- Turns the lifting rope of a floor scrubber's squeegee from level to straight down, under the chassis.
- Rope: 2.5 mm stainless steel. Its centre line runs 12 mm above the pulley's axis, and leaves 12 mm behind it.
- Axle: a fixed stainless shoulder, 8 mm in diameter and 10 mm long, between a flat bracket and a screw head. The rope's plane lies 5 mm from the bracket.
- A 4 mm keeper screw runs parallel to the axle, 12.5 mm behind and 12.5 mm above it. Slack rope must not get out between the two.
- Load: about 70 N of rope pull in normal lifting, 600 N if the squeegee jams. Slow movements of just under half a turn, a few times an hour.
- Wet, with detergent and grit; nobody will oil it.
- 3,000 a year.

A jammed squeegee puts 600 N in both legs of the rope, so the axle feels 600 × 1.41 = 850 N. Over a bore 9.7 mm long on an 8 mm shoulder that is 11 MPa, which acetal bears at this slow, rare movement. It also runs dry on stainless steel and doesn't rust, so no bush is needed.

The pulley is turned from rod, grooved, drilled and parted off in one clamping. The bore is 8.2 mm, and the width leaves 0.3 mm of end play on the shoulder. The groove's root has a radius of 10.7 mm, which puts the rope's centre at 12 mm. It is 3.15 mm wide, and 3.8 mm deep, so the rope lies wholly below the rims. These reach 14.5 mm and pass the keeper screw with 1.2 mm to spare, less than half the rope's thickness.

The part in build123d (millimetres):

```python
"""Rope pulley."""

from build123d import *

PULLEY_R = 12


def outline(corners, radius=0):
    """A flat face through corners (u, v) or (u, v, radius)."""
    with BuildSketch() as sketch:
        turn = sum(a[0] * b[1] - a[1] * b[0] for a, b in zip(corners, [*corners[1:], corners[0]]))
        Polygon(*[c[:2] for c in corners][::1 if turn > 0 else -1], align=None)
        for u, v, r, *_ in ((*c, radius) for c in corners):
            if r:
                fillet(sketch.vertices().sort_by_distance((u, v, 0))[0], r)
    return sketch.face()


def turned(profile):
    """A solid of revolution about z through (radius, z)."""
    return Solid.revolve(Plane.XZ * outline(profile), 360, Axis.Z)


def pulley_profile():
    root, rim = PULLEY_R - 1.3, PULLEY_R + 2.5
    return [(4.1, 0), (rim, 0), (rim, 3.3), (root, 3.3), (root, 6.45), (rim, 6.45), (rim, 9.7), (4.1, 9.7)]


with BuildPart() as pulley:
    add(turned(pulley_profile()))

result = pulley.part
```
